Under the access hatch of a camera drone, short supports stand between an inner lid and the outer cover. Each also takes one of the hatch's screws, which keep a foam seal squeezed.
- Distance from the lid's top to the cover's underside: 22.58 mm.
- From below: an M3 stud on the support's axis, standing 6.8 mm out of the lid.
- From above: an M3 screw on the same axis, reaching 6.7 mm below the cover's underside.
- The edge of the hatch opening, through which a hand joins two plugs, is 7.5 mm from the axis at the nearest.
- Load: screw tension and the seal's push only.
- Outdoor use, with vibration.
- 400 a year.

Only the length is critical, because it sets the cover's height. I saw 6.35 mm round bar of 6061-T6 and face both ends to 22.58 mm.

That diameter leaves 1.7 mm of metal round an M3 thread. It also stays at least 4.3 mm back from the edge of the hatch opening, clear of the hand.

Both ends are tapped 9 mm deep, so the stud and the screw each engage fully, with about 2 mm to spare before they bottom. The tapping holes are 10 mm deep at full diameter, 2.6 mm apart. The points of a 118° drill take another 0.75 mm at each end and leave 1.1 mm of solid metal, so stud and screw can never meet. The two ends are alike, and the post can't be fitted upside down. A 0.3 mm chamfer takes the burr off each rim.

The model, in OpenSCAD:

```openscad
// Hatch post.

$fn = 96;

PITCH = 0.5;   // ISO metric coarse thread, M3
TAP_DRILL = 2.5;
SHEET = 1.21;
PANEL_POST = 25;
STANDOFF_D = 6.35;
STANDOFF_THREAD = 9;

length = PANEL_POST - 2 * SHEET;
d = STANDOFF_D;
size = 3;
depth = STANDOFF_THREAD;
edge = 0.3;
eps = 0.01;

// A hole down from z = 0.
module bore(d, depth) {
    translate([0, 0, -depth])
        cylinder(d = d, h = depth + eps);
}

// Blind threads, with the tapping drill's hole beyond them.
module tap(size, depth) {
    bore(size, depth);
    bore(TAP_DRILL, depth + 2 * PITCH);
}

module bush(d, length, edge) {
    rotate_extrude()
        polygon([
            [0, 0],
            [d / 2 - edge, 0],
            [d / 2, edge],
            [d / 2, length - edge],
            [d / 2 - edge, length],
            [0, length]
        ]);
}

difference() {
    bush(d, length, edge);
    translate([0, 0, length])
        tap(size, depth);
    mirror([0, 0, 1])
        tap(size, depth);
}
```
